We need the housing that holds one wheel's motor and the inner end of its gear train. Datum: output axis at x = 0, y = 0; z = 0 is the gear cover's seat, plus toward the wheel. All in mm.

- Motor: body 20 across, 15 over its flats (±y), 25 long; axis at x = 20; front edge rounded 0.6; front boss 6 × 1.6. Its 9.5 shaft must reach 8 or more past z = 0.
- Shaft bush: 5 outside, 4 long, from z = -7. The shaft's tip also bears at -7.
- Gear pin: 2 × 14 at x = 10, outer end at +12.8.
- First gear: 16.1 across, turns on the pin from +0.6. The second rests at +2.3 on the output axis.
- Gear cover: 39.1 × 17.1 inside, centred on x = 11; pilot holes at x = -7.3 and 29.3, y = ±7.3.
- A hollow lid closes the rear at -24.6; the motor's back stands 1.6 into it.
- The housing passes a 42.6 long gap in a steel frame, whose plate lies at y = +10 on half of them and -10 on the rest.

The bush takes 20 N sideways, the tip 3 N. The motor reaches 75 °C. Yearly need: 12,000.

Motor, bush and pin must share one piece, or the gear centres drift. I mould it in ABS, which stays stiff at 75 °C, as a 42 × 20 mm sleeve open at the rear, so one core forms the inside.

The closed end is 1.2 mm thick, which lets the motor's shaft stand out 8.3 mm. Four ribs hold the motor's flats with 0.1 mm of play at their roots, and a 6.1 mm hole centres its boss.

The bush is pressed into a well with a 1.2 mm floor, on which the shaft's tip runs. Thin webs tie the well to three walls against the 20 N. The pin's bore is 1.97 mm, a press fit, and a small boss makes it 1.8 mm long.

Outside, a ring carries the second gear at 2.3 mm. It is cut away toward x = 10, where the first gear turns. Six lugs centre the cover, and four 2.4 mm holes pass the screws. The inside corners at the closed end have a 0.6 mm radius, half the wall.

CAD program (CadQuery, mm):

```python
"""Motor case. A sleeve round the can motor, closed by the deck that carries the gear pin and the well of the rear bush.

Here z = 0 is the open rear rim, and the gear cover's seat, the brief's z = 0, is at z = 24.6.
An _X is a distance along the output axis from the middle of the robot; the rim is at 22.4 and the seat at 47.
"""

import math
import cadquery as cq

DRAFT = 0.6
TAPPING_CLEAR = 2.4
CASE_L, CASE_W, CASE_R = 42, 20, 2.5
CASE_MID = 11
CASE_WALL = 1.2
CASE_BLEND = CASE_WALL / 2  # in the corners between its walls
CASE_X = 22.4
FLANGE_X = 47
CASE_H = FLANGE_X - CASE_X
CASE_SCREW_IN = 2.7
CASE_SCREWS = [(CASE_MID + a * (CASE_L / 2 - CASE_SCREW_IN), b * (CASE_W / 2 - CASE_SCREW_IN)) for a in (-1, 1) for b in (-1, 1)]
COVER_L, COVER_W = CASE_L - 0.5, CASE_W - 0.5
MOTOR_FLATS = 15
MOTOR_X = FLANGE_X - CASE_WALL
MOTOR_RIB_END = 2  # how far the motor's ribs stop short of the case's rim
MOTOR_BOSS_D = 6
MODULE = 0.5
STAGES = ((9, 31), (10, 30), (11, 29), (10, 30))  # teeth of pinion and wheel, from the motor on
GEAR_CENTRES = MODULE * sum(STAGES[0]) / 2
MOTOR_AT = 2 * GEAR_CENTRES
WHEEL_WS = (1.2, 1.3, 2, 4)  # each as wide as its load: 1, 2.5, 6.5 and 17 N at a stall
WHEEL_GAPS = (0.5, 0.8, 0.5)  # each 0.3 more than its two gears can float
GEAR_XS = [FLANGE_X + 0.6 + sum(WHEEL_WS[:k] + WHEEL_GAPS[:k]) for k in range(4)]
PIN_D = 2
PIN_X = MOTOR_X
PIN_GRIP, PIN_BOSS_R = 0.03, 1.95
REAR_BUSH = (3, 5)
BUSH_L = 4
BUSH_GRIP = 0.06
SHAFT_X = 40
WELL_R = 3.7


def level(z, x=0):
    return cq.Workplane("XY", origin=(x, 0, z))


def edges_between(part, low, high):
    """The edges that run from one height to the other."""
    return [
        edge
        for edge in part.edges().vals()
        if math.dist(sorted((edge.startPoint().z, edge.endPoint().z)), (low, high)) < 0.01
    ]


def case_outline(inset=0.0):
    return cq.Sketch().rect(CASE_L - 2 * inset, CASE_W - 2 * inset).vertices().fillet(max(CASE_R - inset, 0.8))


def well_outline(z, inset=0.0):
    """A circle with arms to three walls."""
    r, half = WELL_R - inset, 0.5 - inset
    side = (CASE_W - CASE_WALL - 0.6) / 2 - inset
    end = CASE_L / 2 - CASE_MID - CASE_WALL / 2 - 0.3 - inset
    root, diagonal = math.sqrt(r**2 - half**2), r * math.sqrt(0.5)
    return (
        level(z)
        .moveTo(half, side)
        .lineTo(half, root)
        .threePointArc((r, 0), (half, -root))
        .lineTo(half, -side)
        .lineTo(-half, -side)
        .lineTo(-half, -root)
        .threePointArc((-diagonal, -diagonal), (-root, -half))
        .lineTo(-end, -half)
        .lineTo(-end, half)
        .lineTo(-root, half)
        .threePointArc((-diagonal, diagonal), (-half, root))
        .lineTo(-half, side)
        .close()
        .val()
    )


under = CASE_H - CASE_WALL
floor, seat_r = SHAFT_X - CASE_X, (REAR_BUSH[1] - BUSH_GRIP) / 2

outside = level(0, CASE_MID).placeSketch(case_outline()).extrude(CASE_H, taper=DRAFT)
room = level(0, CASE_MID).placeSketch(case_outline(CASE_WALL)).extrude(under, taper=DRAFT)
case = outside.cut(room)

# the well, tied to three walls
well_depth = under - floor + CASE_WALL
well = cq.Solid.makeLoft([
    well_outline(under),
    well_outline(under - well_depth, well_depth * math.tan(math.radians(DRAFT))),
])
case = case.union(cq.Workplane(obj=well))

# ribs that hold the motor's flats
ribs = (
    level(under, MOTOR_AT)
    .rarray(8, MOTOR_FLATS + 1.9, 2, 2)
    .rect(1, 1.8)
    .extrude(-(under - MOTOR_RIB_END), taper=DRAFT)
)
case = case.union(ribs)

rib_roots = [edge for edge in edges_between(case, MOTOR_RIB_END, under) if abs(edge.Center().y) > (MOTOR_FLATS + 1) / 2]
corners = edges_between(case, under, under) + edges_between(case, floor - CASE_WALL, under) + rib_roots
case = case.newObject(corners).fillet(CASE_BLEND)

# lugs that centre the gear cover
inside_l, inside_w = COVER_L - 2 * CASE_WALL - 0.1, COVER_W - 2 * CASE_WALL - 0.1
end_lugs = level(CASE_H, CASE_MID).rarray(inside_l - 1.2, 1, 2, 1).rect(1.2, 6).extrude(1.2, taper=5)
side_lugs = level(CASE_H, CASE_MID).rarray(23, inside_w - 1.2, 2, 2).rect(4, 1.2).extrude(1.2, taper=5)
case = case.union(end_lugs).union(side_lugs)

# seat of the pin, which stands on the motor
pin_boss = level(under, GEAR_CENTRES).circle(PIN_BOSS_R).extrude(GEAR_XS[0] - PIN_X)
pin_hole = level(under, GEAR_CENTRES).circle((PIN_D - PIN_GRIP) / 2).extrude(GEAR_XS[0] - PIN_X)
case = case.union(pin_boss).cut(pin_hole)

# seat of the second gear, open toward the first
chord = math.sqrt(WELL_R**2 - 1.4**2)
gear_seat = (
    level(CASE_H)
    .moveTo(1.4, chord)
    .threePointArc((-WELL_R, 0), (1.4, -chord))
    .close()
    .extrude(GEAR_XS[1] - FLANGE_X)
)
case = case.union(gear_seat)

mouth = GEAR_XS[1] - CASE_X
bore = (
    cq.Workplane("XZ")
    .polyline([
        (0, floor),
        (seat_r, floor),
        (seat_r, floor + BUSH_L),
        (seat_r + 0.1, floor + BUSH_L + 0.5),
        (seat_r + 0.16, mouth),
        (0, mouth),
    ])
    .close()
    .revolve(360, (0, 0, 0), (0, 1, 0))
)
motor_hole = level(CASE_H, MOTOR_AT).circle((MOTOR_BOSS_D + 0.1) / 2).extrude(-CASE_WALL)
screw_holes = level(CASE_H).pushPoints(CASE_SCREWS).circle(TAPPING_CLEAR / 2).extrude(-(CASE_WALL + CASE_BLEND))

result = case.cut(bore).cut(motor_hole).cut(screw_holes)
```
